The bottom door of a bait hopper hangs on one sliding pin. Distances run along the pin, outward from the hopper wall's inner face.

- Guide: brass, 6.0 mm bore from −6 to 53 mm, with a 3.2 mm slot along its top from 25.5 to 36.5.
- Door catch: its face is at −11.2 mm. Its window's top edge rests on the pin with 36 N. The door closes from below and must push the pin back.
- A servo arm draws the pin back 7.2 mm by a 3 mm dowel, which sits at 27 mm at rest and runs in the slot.
- A spring, 5.5 mm across, sits between the pin's tail and the guide's floor at 53 mm. It must be 22 mm long at rest.
- An O-ring, 4.2 x 1 mm, must keep bait water from the slot in every position.
- Wet, dirty, no maintenance; 300 a year.

The pin slides wet in brass, so I turn it from free-machining stainless steel and grind it to 5.95 mm, 0.05 mm under the bore.

It runs from −14.5 to 31 mm. The tip enters the catch by 3.3 mm, and the tail leaves the spring its 22 mm. Drawn back 7.2 mm, the tip is almost 4 mm clear of the catch.

The tip is bevelled at 45 degrees on its underside only, so the rising door pushes it back while the full top edge still carries the load. The dowel, pressed through a cross hole at 27 mm, runs in the guide's slot and keeps the bevel facing down.

The O-ring's groove starts at 0 mm, 1.3 mm wide and 4.3 mm at its root, which squeezes the ring by 15 %. Even drawn back it ends short of 10 mm, so it never reaches the slot.

The load overhangs the guide by about 7 mm: 36 x 7.3 = 263 N mm. Even if all of that reached the 4.3 mm groove, the stress would be only 34 MPa.

The part in OpenSCAD (millimetres):

```openscad
// Latch pin.

$fn = 96;

LATCH_D = 6;
LATCH_TIP = -14.5;
LATCH_TAIL = 31;
LATCH_BEVEL = 5.5;
LATCH_PLAY = 0.05;
LATCH_GROOVE = [0, 1.3, 4.3];  // groove: start, width, diameter, for a greased O-ring 4.2 x 1
CROSS_PIN_AT = 27;
CROSS_PIN_D = 3;

eps = 1;

r = (LATCH_D - LATCH_PLAY) / 2;
start = LATCH_GROOVE[0];
width = LATCH_GROOVE[1];
root = LATCH_GROOVE[2];

module turned_pin() {
    rotate_extrude()
        polygon([
            [0, LATCH_TIP],
            [r, LATCH_TIP],
            [r, start],
            [root / 2, start],
            [root / 2, start + width],
            [r, start + width],
            [r, LATCH_TAIL - 0.3],
            [r - 0.3, LATCH_TAIL],
            [0, LATCH_TAIL]
        ]);
}

// The 45 degree bevel at the tip, on the -y side.
module bevel_cut() {
    rotate([90, 0, 90])
        linear_extrude(2 * LATCH_D, center = true)
            polygon([
                [-r - eps, LATCH_TIP - eps],
                [-r + LATCH_BEVEL + eps, LATCH_TIP - eps],
                [-r - eps, LATCH_TIP + LATCH_BEVEL + eps]
            ]);
}

module cross_pin_hole() {
    translate([0, 0, CROSS_PIN_AT])
        rotate([90, 0, 0])
            cylinder(r = CROSS_PIN_D / 2 - 0.015, h = 2 * LATCH_D, center = true);
}

difference() {
    turned_pin();
    bevel_cut();
    cross_pin_hole();
}
```
